We need 1,200 a year of a spreader jaw. Two work face to face, the second being the same part turned over about the tool's axis. Lengths run back from the tool's zero line; heights from the centre plane.

It slides on a wedge face at 17.5° that leaves the centre plane at 11.5 mm. Five rails on it, 7.5 wide, 2.25 high and 12.9 mm apart, run from 5 mm behind the zero line to 50 mm up the slope. A pin 24 mm long in section and 28 mm high, centred at 125 mm, passes through in the spreading direction and pulls back with 63 kN. A guide shoe with an M6 thread sits under the jaw, 98 mm up the slope.

The pair enters a 6 mm gap, 15 mm deep, and presses with 137 kN. Each pull opens 26.5 mm, then the joint settles by up to 6 mm. Four pulls must reach 75 mm. A widening block will be seated on the jaw and must stay on if its fastening slackens. Bolts leave 80 mm of width. Rain and grit.

The thin tip decides the material: forged 42CrMo4, hardened, with the sliding face and grooves ground.

The first step is 2.85 mm high at the tip and 2.95 mm on a level land from 7 to 11 mm, so a pair measures 5.9 mm. Five 6 mm fingers, set off centre, mesh with those of the turned-over jaw and reach past the centre plane, which makes them thicker. Grooves 7.8 mm wide take the rails; the ribs between them keep their depth and carry the drag. A 20° ramp with 3 mm radii leads up from the land. This ramp meets the edge of a 6 mm gap at 11.5 mm, so fingers that began at the zero line would stop 3.5 mm short of the 15 mm asked. The ramp can't begin 3.5 mm farther back, as the grooves for the rails would break through the land at 13.4 mm. So the fingers run 3.5 mm ahead of the zero line, at the tip's height, and the pair enters 15 mm.

The next steps are 13, 22 and 32 mm high. A pair then starts at 26, 44 and 64 mm, always at least 6 mm below the last opening, and ends at 90 mm.

The pin's window is 24.3 × 28.3 mm with 6 mm drilled corners, and the steel behind it takes the pull: at the tail's notch 17.4 mm at the sliding face, but only 13.2 mm at the outer face. An M6 thread at 43.5 mm holds the block, and a slot in the riser at 35 mm can catch it.

The model, in CadQuery:

```python
"""Jaw."""

from math import cos, radians, sin, tan
import cadquery as cq

ANGLE, APEX = 17.5, 11.5  # each slope, and where the two would meet
SIN, COS, TAN = (f(radians(ANGLE)) for f in (sin, cos, tan))
SLOPE = cq.Plane((APEX, 0, 0), (COS, SIN, 0), (-SIN, COS, 0))  # u along the slope, v down, n out of the wedge
JAW_W, JAW_T, JAW_U, JAW_EDGE, ROOT_R = 64, 14, 153, 2, 1
TAIL_R, TAIL_NOTCH, TAIL_NOTCH_R = 5, 3, 10
STEPS = [(0, 2.95), (17, 13), (35, 22), (53, 32)]  # where each step begins, and its half thickness
TIP_HALF, LAND_X, RAMP_X, RAMP_ANGLE, RAMP_R = 2.85, 7, 11.5, 20, 3  # the first step thins a little toward its tip, has a level land, and deepens in a ramp at its root
TIP_X = -3.5  # the fingers run ahead of the zero line, so that a pair enters a 6 mm gap by 15 mm before the ramp stops it
FINGER_PITCH, FINGER_W, FINGER_COUNT = 12.9, 6, 5
FINGERS = [(k - 1.75) * FINGER_PITCH for k in range(FINGER_COUNT)]
GAPS, FINGER_GAP = [-v for v in FINGERS], FINGER_PITCH - FINGER_W
RAIL_H, RAIL_W, RAIL_EDGE, RAIL_BLUNT = 2.25, 7.5, 0.5, 1
RAILS = [(k - FINGER_COUNT // 2) * FINGER_PITCH for k in range(FINGER_COUNT)]
RAIL_APEX, RAIL_U = APEX - RAIL_H / SIN, (RAIL_BLUNT - RAIL_H / TAN, 50)
GROOVE_W, GROOVE_U, RIB_PLAY = RAIL_W + 0.3, RAIL_U[1] + 15, 0.1  # in the jaw, with a run-out for the grinding wheel
GAP_X, GAP_R = RAIL_APEX + 0.8, 1.5  # where the gaps for the other jaw's fingers end
TAIL_X = APEX + (STEPS[-1][1] - JAW_T / COS) / TAN
PIN_X = 125
PIN_W = 24
PIN_H = 28
PIN_HALF = 62
PIN_PLAY = 0.3
CORNER_D = 6
CORNERS = [(PIN_X + i * (PIN_W / 2 - 1), k * (PIN_H / 2 - 1)) for i in (-1, 1) for k in (-1, 1)]
GUIDE_SCREW_U, CSK_D, M6_CLEAR = 98, 13.6, 6.6
HOOK_Y = (14.3, 18)
HOOK_L = 2.5
HOOK_W = 42
HOOK_CUTTER = 20
BLOCK_SCREW_X = 43.5
SIDE = cq.Plane((0, 0, 0), (1, 0, 0), (0, 1, 0))  # looks along the way of spreading


def on_slope(u, n=0):
    return APEX + u * COS - n * SIN, u * SIN + n * COS


def nearest(body, points):
    """The edges across the jaw at these points of its side."""
    return body.newObject([body.edges(cq.selectors.NearestToPointSelector((*point, 0))).val() for point in points])


def jaw_side():
    treads = [(x, y) for (x0, y), x1 in zip(STEPS, [*(s[0] for s in STEPS[1:]), TAIL_X]) for x in (x0, x1)]
    riser, heel = treads[1]
    ramp = (riser, heel + (riser - RAMP_X) * tan(radians(RAMP_ANGLE))), (RAMP_X, heel)
    ribs = [(x + RIB_PLAY / TAN, RIB_PLAY) for x in (RAIL_APEX, APEX)]
    outline = [(0, TIP_HALF), (TIP_X, TIP_HALF), (TIP_X, (TIP_X - RAIL_APEX) * TAN), *ribs, on_slope(JAW_U), on_slope(JAW_U, JAW_T), *treads[:1:-1], *ramp, (LAND_X, heel)]
    body = cq.Workplane("XY").workplane(offset=-JAW_W / 2).polyline(outline).close().extrude(JAW_W)
    body = nearest(body, ramp).fillet(RAMP_R)
    body = nearest(body, treads[3:-1:2]).fillet(ROOT_R)
    return nearest(body, [on_slope(JAW_U, JAW_T)]).chamfer(JAW_EDGE)


def jaw_grooves():
    grooves = (
        cq.Workplane("XY")
        .workplane(offset=-RAIL_H)
        .pushPoints([(0, v) for v in RAILS])
        .slot2D(2 * GROOVE_U, GROOVE_W)
        .extrude(2 * RAIL_H)
        .faces(">Z")
        .edges()
        .fillet(RAIL_EDGE)
    )
    return cq.Workplane(obj=grooves.val().moved(SLOPE.location))


# the tail's round corners and its notch
tail_outline = (
    cq.Sketch()
    .rect(2 * JAW_U, JAW_W)
    .vertices()
    .fillet(TAIL_R)
    .reset()
    .push([(JAW_U - TAIL_NOTCH + TAIL_NOTCH_R, 0)])
    .circle(TAIL_NOTCH_R, mode="s")
)
tail = cq.Workplane(SLOPE).workplane(offset=-JAW_W).placeSketch(tail_outline).extrude(2 * JAW_W)

# for the other jaw's fingers
gaps = (
    cq.Workplane(SIDE)
    .workplane(offset=-STEPS[2][1])
    .pushPoints([(TIP_X, v) for v in GAPS])
    .rect(2 * (GAP_X - TIP_X), FINGER_GAP)
    .extrude(2 * STEPS[2][1])
    .edges("|Y")
    .fillet(GAP_R)
)

hook = (
    cq.Workplane(cq.Plane((STEPS[2][0] + HOOK_L - HOOK_CUTTER / 2, HOOK_Y[0], 0), (0, 0, 1), (0, 1, 0)))
    .slot2D(HOOK_W + HOOK_CUTTER, HOOK_CUTTER)
    .extrude(HOOK_Y[1] - HOOK_Y[0])
)

pin = cq.Workplane(SIDE).moveTo(PIN_X, 0).rect(PIN_W + PIN_PLAY, PIN_H + PIN_PLAY).extrude(2 * PIN_HALF)
corners = cq.Workplane(SIDE).pushPoints(CORNERS).circle(CORNER_D / 2).extrude(2 * PIN_HALF)
block_screw = cq.Workplane(SIDE).moveTo(BLOCK_SCREW_X, 0).circle(6 / 2).extrude(2 * PIN_HALF)

jaw = (
    jaw_side()
    .intersect(tail)
    .cut(jaw_grooves())
    .cut(gaps)
    .cut(hook)
    .cut(pin)
    .cut(corners)
    .cut(block_screw)
)

# For an ISO 10642 M6 screw.
jaw = (
    jaw.copyWorkplane(cq.Workplane(SLOPE).workplane(offset=JAW_T))
    .pushPoints([(GUIDE_SCREW_U, 0)])
    .cskHole(M6_CLEAR, CSK_D, 90, 25)
)

result = jaw
```
